- Clamps one leg of a gripper's forked arm to the end of its drive shaft. One cap per leg, 600 a year.
- Datum: the shaft's axis, which lies in the plane of the arm's mounting face.
- The shaft end is 16 mm square, one corner pointing straight at the cap. Its corners are turned down to 21 mm diameter.
- The arm's leg is 10 mm wide and holds the other two flats in a vee. It has two M5 threads, 15 mm either side of the axis.
- Torque through this end: 190 N m at worst, with no play allowed.
- The cap swings with the arm. Beside the inner 3 mm of the leg's width, a housing begins 27 mm from the axis; cap and screw heads must swing clear of it.
- Weld spatter, in the open.

A square held without play needs wedging, so the cap has a 90° vee that bears on two flats while the arm's own vee takes the others. The cap stops 0.5 mm short of the arm's face. The screws therefore pull on the shaft and never on a closed joint.

The vee's root is 11.3 mm deep, clear of the shaft's turned corner. The screw seats are at 14.5 mm, which keeps the heads clear of the housing. At that height only 3.2 mm of steel would remain behind the root, just where the vee tries to spread. A central boss, 19 mm wide, raises the back to 22 mm and leaves 10.7 mm there.

Material is 42CrMo4, blackened, 10 mm wide like the leg. Outline, vee and the two 5.5 mm holes are milled from the shaft's side, then the screw seats and bevels from the back.

The model, in FreeCAD:

```python
"""Arm cap."""

import math
import FreeCAD as App
import Part
from FreeCAD import Vector

XM = Vector(-1, 0, 0)
SIDES = (-1, 1)  # either side of the shaft's axis
CLEAR = {3: 3.4, 4: 4.5, 5: 5.5, 6: 6.6, 8: 9}  # ISO 273 medium
SQUARE = 16
ARM_LEG = 10
HUB_Z = 21
CAP_GAP, CAP_SEAT, CAP_BOSS, CAP_BOSS_HALF, CAP_SCREW_Z, CAP_BEVEL = 0.5, 14.5, 22, 9.5, 15, 1.2
VEE = SQUARE / math.sqrt(2)


def through_hole(spot, way, d, depth, lead):
    """A through hole's tool, with a lead-in at its mouth."""
    cone = Part.makeCone(d / 2 + 2 * lead, d / 2, 2 * lead, spot - way * lead, way)
    drill = Part.makeCylinder(d / 2, depth + 0.3 - lead, spot + way * lead, way)
    return cone.fuse(drill)


def make_arm_cap():
    half = [
        (-CAP_GAP, VEE - CAP_GAP),
        (-CAP_GAP, HUB_Z),
        (CAP_BEVEL - CAP_SEAT, HUB_Z),
        (-CAP_SEAT, HUB_Z - CAP_BEVEL),
        (-CAP_SEAT, CAP_BOSS_HALF),
        (-CAP_BOSS, CAP_BOSS_HALF),
    ]
    corners = [(-VEE, 0)] + half + [(x, -z) for x, z in reversed(half)]
    points = [Vector(x, -ARM_LEG / 2, z) for x, z in corners]
    cap = Part.Face(Part.makePolygon(points + points[:1])).extrude(Vector(0, ARM_LEG, 0))
    for t in SIDES:
        spot = Vector(-CAP_GAP, 0, t * CAP_SCREW_Z)
        cap = cap.cut(through_hole(spot, XM, CLEAR[5], CAP_SEAT - CAP_GAP, lead=0.3))
    return cap


result = make_arm_cap()
Part.show(result)
```
